In the simulator's cockpit one cross wall carries the steering motor while the driver's legs pass beneath. Please design it; we build one a year.

Zero is the cockpit floor on the centre line, at the wall's rear face. The side walls are 514 mm apart there and close in by 1.5 mm for each 10 mm forward. The nose deck's underside is at 570 mm there.

The motor sits on the front face, with its shaft at 490 mm height. It is 130 mm square, weighs 13 kg, has four M8 threads on a 145 mm circle at 45°, and gives 40 N m at peak. Its 24 mm shaft passes back through the wall to the steering column, which begins 10 mm behind it. An emergency stop box, 80 mm square, goes on the rear face, 500 mm up and 200 mm to the driver's left. Its M4 threads are at 227 mm left, 472 up and 173 mm left, 492 up.

The legs need 390 × 420 mm, rounded at the top, after 6 mm of padding all round. Floor and walls are welded aluminium.

The wall becomes an arch: a deep band for the motor on two narrow legs. It is laser-cut from 10 mm 5052-H32 and welded to the floor and both side walls, which carry the load along the full height of the legs.

It is 560 mm high, which stays under the nose deck. Its width of 512 mm suits the narrower front face, so it drops in square and the weld fills the rest.

The opening is 410 mm high and 442 mm wide. With 6 mm of padding that leaves 404 × 430 mm. Its upper corners are cut off by 60 mm, where the legs need no room, and this strengthens the joint between band and leg. The legs of the arch stay 35 mm wide.

A 60 mm hole lets the shaft through, with 50 mm of plate below it and 40 mm above. Four 9 mm holes take the motor's screws; 40 N m puts only 138 N on each. Two 4.5 mm holes hold the stop box.

The model, in CadQuery:

```python
"""Dash bulkhead, drawn lying flat: from the brief's zero, x is up, y to the driver's right and z forward."""

import math
import cadquery as cq


def both_sides(half):
    """A polygon that is symmetric about the x axis, from its corners on the +y side."""
    return [*half, *((x, -y) for x, y in reversed(half) if y)]


EDGE_BREAK = 0.3  # cut, sawn and machined edges are dressed by hand, before bending, welding and coating
PLATE = 10
TUB_REAR, TUB_FRONT, DASH_X, TUB_WIDE, TUB_NARROW = -650, 1170, 300, 330, 190
DASH_H = 570
TUB_TAPER = math.atan2(TUB_WIDE - TUB_NARROW, TUB_FRONT - TUB_REAR)
WHEEL_H = 490
KNEE_ROOM, KNEE_CORNER, DASH_LEG = 410, 60, 35  # the opening under the dash
STOP_HOLES = [(-28, 27), (-8, -27)]  # from the middle of the stop box: x up, y to the driver's left
DASH_STOP = (500, -200)  # the driver's own stop button, on the dash


def tub_half(x):
    """Half the tub's width inside."""
    return TUB_WIDE - (x - TUB_REAR) * math.tan(TUB_TAPER)


half = tub_half(DASH_X + PLATE)
side = half - DASH_LEG
corners = both_sides([(DASH_H - 10, half), (0, half), (0, side), (KNEE_ROOM - KNEE_CORNER, side), (KNEE_ROOM, side - KNEE_CORNER)])

result = (
    cq.Workplane("XY")
    .polyline(corners)
    .close()
    .extrude(PLATE)
    .edges("|Z")
    .fillet(5)
    .faces("<Z or >Z")
    .edges()
    .chamfer(EDGE_BREAK)
    .faces(">Z")
    .workplane(origin=(WHEEL_H, 0, 0))
    .hole(60)
    .polarArray(145 / 2, 45, 360, 4)
    .hole(9)
    .faces(">Z")
    .workplane(origin=(*DASH_STOP, 0))
    .pushPoints([(x, -y) for x, y in STOP_HOLES])
    .hole(4.5)
)
```
